At each end of a multirotor aircraft a shallow upright truss joins the central keel to the rotor hoops at its sides. This part is a level chord of that truss. The same piece serves in three places, turned to suit.
- Inner end: a 40 mm round tube, upright.
- Outer end: a 40 mm round tube whose axis is 745 mm from the first. It is within a bend there, and leans 20° fore and aft from upright.
- Lacing of 16 mm tube lands on the rod at 55 and 690 mm from the inner axis in two of the places, and at 350 and 395 mm in the third.
- Load: 1.3 kN, push or pull, at full lift.
- Neighbours: 6061 aluminium, welded, then aged.
- Quantity: 30 a year.

A slender strut is enough here, and because it sits at the far end of the craft, it should be light. I take 20 x 1.5 tube in 6061, which welds to its neighbours.

The 1.3 kN over 87 mm² is only 15 MPa, so buckling is the real check. With pinned ends and no help from the lacing, the rod holds π²EI/L² = 4.7 kN over 745 mm, 3.6 times the load. The 20 mm outside also gives the 16 mm lacing a wider tube to land on.

Both ends are notched with a 40 mm hole saw. The inner notch follows an upright tube and the outer one a tube that leans 20°, so the second is turned by that angle about the rod's axis. This twist makes the piece handed. The ends are sawn short of the neighbours' axes, so that the thin wall has no feather edges to melt.

The part in FreeCAD (millimetres):

```python
"""End rod left."""

import math
import FreeCAD as App
import Part
from FreeCAD import Vector

MEDIUM, LIGHT = (40, 2.5), (40, 2)
END_ROD = (20, 1.5)
TUBE_BEND = 110  # centre-line radius of every bend in the frame
LIFT_X, LIFT_Y, HOOP_Z = 1660, 745, 710  # centre of a rotor hoop
HOOP_A, HOOP_B = 810, 230  # its half length and half height
HOOP_KNEE, HOOP_SHOULDER = 350, 150
END_X = 2463
LOWER_Z = 615

d, wall = END_ROD
bore = d / 2 - wall
ease = 0.2  # where it lands on a bend, its notch is cut this much deeper

# How far short of its node an end is sawn: where its bore leaves the host, so that the notch has no feather edge.
set_back = round(math.sqrt((LIGHT[0] / 2) ** 2 - bore ** 2))
start, end = set_back, LIFT_Y - set_back

# The rod lands on the lower bend of the hoop, whose tangent there is the axis of the notch.
turn = math.pi / 2 - math.atan2(HOOP_B - HOOP_SHOULDER, HOOP_A - HOOP_KNEE)
bend_x = LIFT_X + HOOP_A - TUBE_BEND
bend_z = HOOP_Z - HOOP_SHOULDER + TUBE_BEND * math.tan(turn / 2)
hoop_axis = Vector(0, bend_z - LOWER_Z, END_X - bend_x).normalize()

# Notches in the tube's own axes: (centre, direction, diameter, length)
cuts = [
    (Vector(0, 0, 0), Vector(0, 0, 1), LIGHT[0], 6 * d),
    (Vector(LIFT_Y - ease, 0, 0), hoop_axis, MEDIUM[0], 6 * d),
]

along = Vector(1, 0, 0)
part = Part.makeCylinder(d / 2, end - start, Vector(start, 0, 0), along)
part = part.cut(Part.makeCylinder(bore, end - start, Vector(start, 0, 0), along))
for at, axis, saw, length in cuts:
    part = part.cut(Part.makeCylinder(saw / 2, length, at - axis * (length / 2), axis))

result = part
Part.show(result)
```
